- Lets a fitter turn a sewing head's main shaft by hand. Pushed down 7 mm, it engages a face gear on that shaft; a spring lifts it out again.
- Datum: the main shaft's axis, heights upward. The pinion's axis is vertical and stands 8 mm in front of the gear's tooth tips.
- Face gear: 40 teeth, module 1 at 40 mm diameter, 2.4 deep, between diameters 37 and 46.
- Guide bush: 8 mm bore from 33 to 61 above the datum. Its lower end also stops the upward travel.
- Hand crank: 8 mm bore, from 86 to 96 in the raised position, held by an M4 set screw.
- Load: 30 N on a knob at 20 mm radius, so 0.6 N m, now and then.
- Raised, it must stay clear of the gear, which turns at 3,000 rpm. Oily air.
- 300 a year.

Shaft and teeth are one piece, turned from 42CrMo4 and hobbed, so no joint has to carry the torque.

Seventeen teeth of module 1 give a tip radius of 9.5 mm. From an axis 8 mm away, the tips reach 1.5 mm into the 2.4 mm gaps. The tooth load is only 0.6 / 0.0085 = 71 N.

The teeth are 8 mm long, from 25 to 33 above the main shaft. Raised, they clear the gear's 23 mm radius by 2 mm, and their upper end rests against the bush. Pushed down 7 mm, they cover the gear's whole tooth width.

The 7.96 mm stem runs in the 8 mm bore and is 71 mm long overall, flush with the crank's top. A flat over the last 10 mm, 3.5 mm from the axis, takes the set screw, so the crank cannot slip and a burr cannot jam the bore.

The part in build123d (millimetres):

```python
"""Hand pinion, upright on the z axis; the main shaft's axis, the brief's datum, lies at z = 195."""

import math
from build123d import *

RUN = 0.04
LEAD = 0.4
BACKLASH = 0.1
ARM_TOP = 255
LID_T = 8
SHAFT_Z = 195
HAND_PUSH = 7
HAND_TEETH = 17
FACE_GEAR_D = (37, 46)
RIGHT = (1, 0, 0)
REAR = (0, 1, 0)
UP = (0, 0, 1)
SIDES = (-1, 1)


def polar(r, angle, about=(0, 0)):
    return about[0] + r * math.cos(math.radians(angle)), about[1] + r * math.sin(math.radians(angle))


def heading(a, b):
    return math.degrees(math.atan2(b[1] - a[1], b[0] - a[0]))


def outline(*points):
    """A polygon; a third number rounds that corner."""
    with BuildSketch() as sketch:
        Polygon(*[p[:2] for p in points], align=None)
        for p in points:
            if len(p) == 3 and p[2]:
                fillet(sketch.vertices().sort_by_distance((p[0], p[1], 0))[0], p[2])
    return sketch.sketch


def rect(u0, u1, v0, v1, r=0):
    return outline((u0, v0, r), (u1, v0, r), (u1, v1, r), (u0, v1, r))


def spur(teeth):
    """Involute teeth of module 1 and 20 degrees; one points along x."""
    pitch, base = teeth / 2, teeth / 2 * math.cos(math.radians(20))
    root, tip = pitch - 1.25, pitch + 1
    involute = lambda r: math.tan(a := math.acos(min(base / r, 1))) - a
    half = lambda r: math.degrees((math.pi / 2 - BACKLASH) / teeth + involute(pitch) - involute(r))
    with BuildSketch() as sketch:
        with BuildLine():
            for k in range(teeth):
                at, after = 360 * k / teeth, 360 * (k + 1) / teeth
                for side in SIDES:
                    ThreePointArc(*[polar(r, at + side * half(r)) for r in (root, pitch, tip)])
                Line(polar(tip, at - half(tip)), polar(tip, at + half(tip)))
                Line(polar(root, at + half(root)), polar(root, after - half(root)))
        make_face()
    return sketch.sketch


def laid(sketch, axis, at):
    """A sketch across X (as y, z), Y (as x, z) or Z (as x, y)."""
    plane, way = {"X": (Plane.YZ, RIGHT), "Y": (Plane.XZ, REAR), "Z": (Plane.XY, UP)}[axis]
    return Pos(Vector(way) * at) * (plane * sketch)


def pad(sketch, axis, start, end, mode=Mode.ADD, taper=0):
    way = Vector({"X": RIGHT, "Y": REAR, "Z": UP}[axis]) * math.copysign(1, end - start)
    faces = [f if f.normal_at().dot(way) > 0 else -f for f in laid(sketch, axis, start).faces()]
    extrude(faces, amount=abs(end - start), dir=way, taper=taper, mode=mode)


def cut(sketch, axis, start, end, taper=0):
    pad(sketch, axis, start, end, Mode.SUBTRACT, taper)


def turned(*points, mode=Mode.ADD):
    """Revolves (diameter, z) points about Z; a third number chamfers that corner."""
    flat, profile = [(p[0] / 2, p[1]) for p in points], []
    for k, p in enumerate(flat):
        beside = (flat[k - 1], flat[(k + 1) % len(flat)])
        profile += [polar(points[k][2], heading(p, q), p) for q in beside] if len(points[k]) == 3 else [p]
    revolve(Plane.XZ * outline(*profile), Axis.Z, mode=mode)


HAND_ARM_Z = ARM_TOP + LID_T + 11 + HAND_PUSH
HAND_GEAR_Z = SHAFT_Z + FACE_GEAR_D[1] / 2 + 2

top = HAND_ARM_Z + 10
with BuildPart() as pinion:
    turned((0, HAND_GEAR_Z), (8 - RUN, HAND_GEAR_Z), (8 - RUN, top, LEAD), (0, top))
    pad(spur(HAND_TEETH), "Z", HAND_GEAR_Z, HAND_GEAR_Z + 8)
    cut(rect(-5, 5, -5, -3.5), "Z", HAND_ARM_Z, top)

result = pinion.part
```
